A small belt conveyor has a roller at each end, and each roller end needs a bearing support that can be shifted to tension and track the belt. The part lies flat against the outside of a side rail 64 mm high. The rail ends 12 mm short of the roller's axis, and the roller's 16 mm shaft passes that end. Measured from the roller's axis along the rail, M6 threads sit at 55 and 95 mm on its centreline. The bearing is a 6001 (12 x 28 x 8 mm), with its inner side level with the rail's outer face. It carries about 200 N. At two of the four places, an adjusting screw on the same line pushes the part outward; the screw's holder starts at 127 mm. Shifts of 5 mm either way are needed. Production is 400 a year, for a damp workshop.

The bearing and the sliding motion shape this plate. It is milled from 6061, 10 mm thick and 64 mm high like the rail. The 27.99 mm seat is 8 mm deep from the rail side, so a 2 mm lip remains outside. The lip has a 23 mm opening: it holds the outer ring and leaves the inner one free. A short lead-in starts the press fit.

Two slots, 18 mm long and 6.6 mm wide, lie over the M6 threads. They allow 18 - 6 = 12 mm of travel, or 6 mm either way. Inward, though, a rail that ends 12 mm from the roller's axis is in the way: the bearing's inner ring, about 17 mm across, rubs on it after 12 - 8.5 = 3.5 mm, and the shaft strikes it after 12 - 8 = 4 mm, which misses the 5 mm needed by 1.5 mm. No slot in the plate can cure that, so the rail's designer is asked to make each end of the rail 3 mm shorter, 15 mm from the axis. The ring then has 15 - 8.5 = 6.5 mm and the shaft 15 - 8 = 7 mm, both more than the 6 mm that the slots allow. Two screws 40 mm apart also keep the plate from turning under the belt's pull.

The plate ends 115 mm from the axis, square to the adjusting screw and 12 mm from its holder. The roller end has 20 mm corner radii, so nothing sharp stands out at the conveyor's end.

The part in CadQuery (millimetres):

```python
"""Bearing plate."""

import cadquery as cq

SIDE = (20, 64)
END_PLATE = 10
TIGHT = 0.01
BEARINGS = {6001: (12, 28, 8), 6801: (12, 21, 5), 6804: (20, 32, 7), 6901: (12, 24, 6)}
SEATS = {number: round(outside - TIGHT, 2) for number, (_, outside, _) in BEARINGS.items()}
END_PLATE_SEATS = [(55, 0), (95, 0)]

half = SIDE[1] / 2
plate = (
    cq.Workplane("XY")
    .box(half + 115, SIDE[1], END_PLATE, centered=(False, True, False))
    .translate((-half, 0, 0))
    .edges("|Z and <X").fillet(20)
    .edges("|Z and >X").fillet(3)
)

# seat of a 6001 bearing
seat = [(0, 0), (29, 0), (SEATS[6001], 0.5), (SEATS[6001], 8), (23, 8), (23, END_PLATE), (0, END_PLATE)]
plate = plate.cut(
    cq.Workplane("XZ")
    .polyline([(d / 2, z) for d, z in seat])
    .close()
    .revolve(360, (0, 0), (0, 1))
)

plate = plate.cut(
    cq.Workplane("XY")
    .pushPoints(END_PLATE_SEATS)
    .slot2D(18, 6.6)
    .extrude(END_PLATE)
)

result = plate
```
